- Plunger on the rod side of an air piston: near the end of the stroke it enters a seal and traps the exhaust air.
- Datum: the piston's front boss, z = 0, which is also where the cap's stop face lies at full stroke.
- Rod: 9.96 mm, stepping down to a 6 mm shank. The spear is clamped between that shoulder and the 10 mm boss with 3.3 kN; the shoulder must stand at z 2.
- A rubber ring with a 10 mm hole lies round the boss and must be kept on it.
- Floating seal for a 12 mm spear, free lip 11.3, touching at z 2.5. About 14 mm of cushioning is wanted.
- Pocket in the cap: 14 mm wide, 18.5 deep.
- Up to 25 bar, greased. 1,500 a year.

The spear has to surround the rod, so it becomes a cup: 12 mm outside, 10 mm inside, with a 2 mm floor that the rod's shoulder clamps. The clamped floor also shuts the gap between cup and rod. I turn it from 6061 bar, bored from the tip and then faced at the foot.

At 16.5 mm long it gives 14 mm past the seal's lip and stays 2 mm off the pocket's floor. The last 1.5 mm tapers to 11.2, just under the free lip, so the spear finds the floating seal without catching it.

The shoulder bears on about 35 mm² of floor. With 3.3 kN that is 95 MPa, well inside what 6061-T6 takes. The foot is 2 mm wider than the boss, and this rim keeps the rubber ring in place without glue.

CAD program (FreeCAD, mm):

```python
"""Front spear. A cup over the rod's shoulder; its floor lies on the piston at z = 0."""

import FreeCAD as App
import Part
from FreeCAD import Vector

LEAD = 0.3  # clearance round the shank, each side; the chamfer at the bore's mouth is half of it
SPEAR_D, SPEAR_L, SPEAR_TIP_D, SPEAR_TAPER, SPEAR_FLOOR = 12, 16.5, 11.2, 1.5, 2
ROD_D = 10
SHANK_D = 6


def half_section(*corners):
    """The half section of a round shape about Z, from its (diameter, z) corners."""
    points = [Vector(d / 2, 0, z) for d, z in corners]
    return Part.Face(Part.makePolygon(points + points[:1]))


spear = half_section((SHANK_D + 2 * LEAD, 0), (SPEAR_D, 0), (SPEAR_D, SPEAR_L - SPEAR_TAPER), (SPEAR_TIP_D, SPEAR_L), (ROD_D + LEAD, SPEAR_L), (ROD_D, SPEAR_L - LEAD / 2),
                     (ROD_D, SPEAR_FLOOR), (SHANK_D + 2 * LEAD, SPEAR_FLOOR)).revolve(Vector(0, 0, 0), Vector(0, 0, 1), 360)

result = spear
Part.show(result)
```
